This ring joins three things at room temperature: a vacuum neck below, a helium cylinder hanging inside it, and a removable valve head on top. Heights are from the neck's upper end, z = 0.

- Neck: 304L, 88.9 mm outside, 84.9 mm bore.
- Cylinder: 304L, 53.92 mm outside, 50 mm bore, top end at z = 6. Pistons are drawn up through it.
- Head: plain face, 114.3 mm across, at z = 16. Gas pockets open in it out to radius 41.
- A collar 59.9 mm across, with an O-ring round its edge for a 60 mm bore, hangs 8 mm below that face.
- Eight M6 bolts at radius 50.8, 15° either side of each diagonal, reach 8.8 mm below the face with 5 kN each.
- Helium up to 28 bar; vacuum in the neck.
- The head comes off every 8,000 hours.
- Quantity: 400 a year.

Both neighbours below are 304L and must be joined for good, so the flange is turned from 304L, welded to the neck and brazed to the cylinder.

A 3 mm spigot of 84.7 mm centres it in the neck. The cylinder enters a 54 mm socket, with 0.08 mm on diameter for braze, and stops under a 1.8 mm lip at z = 6. The lip's 51 mm bore lets the pistons past.

The collar's seat is 60 mm wide and starts at z = 7.8. That leaves 0.2 mm under the collar, so the head lands on the outer face. A 1 mm chamfer leads the O-ring in.

The face groove runs from 85 to 91.6 mm diameter, between the gas pockets and the bolts, with 2 mm of metal to the threads. It is 1.9 mm deep and squeezes a 2.5 mm cord 24%. At 28 bar the head lifts with 2.8 × 6,590 mm² = 18.5 kN, against 40 kN of bolt load.

The model, in FreeCAD:

```python
"""Warm flange."""

from math import cos, radians, sin
import FreeCAD as App
import Part
from FreeCAD import Vector

WARM_Z = 350
BASE_Z = 366
WELD_PLAY = 0.2
EDGE = 0.5
LEAD_IN = 1
M6 = (6, 1)
BASE_RING = (85, 2.5)
GROOVE_W = {2: 2.65, 2.5: 3.3}  # by cord
GROOVE_DEPTH = {2: 1.6, 2.5: 1.9, 3.5: 2.7}
NECK_D = 88.9
NECK_T = 2
NECK_BORE = NECK_D - 2 * NECK_T
WARM_T, WARM_SPIGOT, WARM_LIP = BASE_Z - WARM_Z, 3, 2
BORE1 = 50
END1_D = 54
HEAD_D = 114.3
BOLT_PCD = 101.6
BOLT_PAIR = 30
BOLT_DEPTH = 10.5
COLLAR_D = 60
COLLAR_T = 8
COLLAR_PLAY = 0.2


def polar(r, angle):
    return r * cos(radians(angle)), r * sin(radians(angle))


BOLT_XY = [polar(BOLT_PCD / 2, 45 + 90 * k + side * BOLT_PAIR / 2) for k in range(4) for side in (-1, 1)]


def core(thread):
    """The tap drill."""
    return round(thread[0] - thread[1], 1)


def blind_thread(thread, depth, x, y, z):
    drill_depth = depth + 2 * thread[1]
    hole = Part.makeCylinder(thread[0] / 2, depth, Vector(x, y, z - depth))
    drill = Part.makeCylinder(core(thread) / 2, drill_depth, Vector(x, y, z - drill_depth))
    return hole.fuse(drill)


def turned(points):
    """Revolves an outline of (diameter, z)."""
    outline = [Vector(d / 2, 0, z) for d, z in points]
    face = Part.Face(Part.makePolygon(outline + outline[:1]))
    return face.revolve(Vector(0, 0, 0), Vector(0, 0, 1), 360)


floor = WARM_T - COLLAR_T - COLLAR_PLAY
lip_z = WARM_T - COLLAR_T - WARM_LIP
lip_d = BORE1 + 2 * EDGE
spigot_d = NECK_BORE - WELD_PLAY
ring_d, cord = BASE_RING
groove_d = ring_d + 2 * GROOVE_W[cord]
groove_z = WARM_T - GROOVE_DEPTH[cord]

flange = turned([
    (END1_D, -WARM_SPIGOT),
    (spigot_d, -WARM_SPIGOT),
    (spigot_d, 0),
    (HEAD_D - 2 * EDGE, 0),
    (HEAD_D, EDGE),
    (HEAD_D, WARM_T - EDGE),
    (HEAD_D - 2 * EDGE, WARM_T),
    (groove_d, WARM_T),
    (groove_d, groove_z),
    (ring_d, groove_z),
    (ring_d, WARM_T),
    (COLLAR_D + 2 * LEAD_IN, WARM_T),
    (COLLAR_D, WARM_T - LEAD_IN),
    (COLLAR_D, floor),
    (lip_d + 2 * LEAD_IN, floor),
    (lip_d, floor - LEAD_IN),
    (lip_d, lip_z),
    (END1_D, lip_z),
])

result = flange.cut([blind_thread(M6, BOLT_DEPTH, x, y, WARM_T) for x, y in BOLT_XY])
Part.show(result)
```
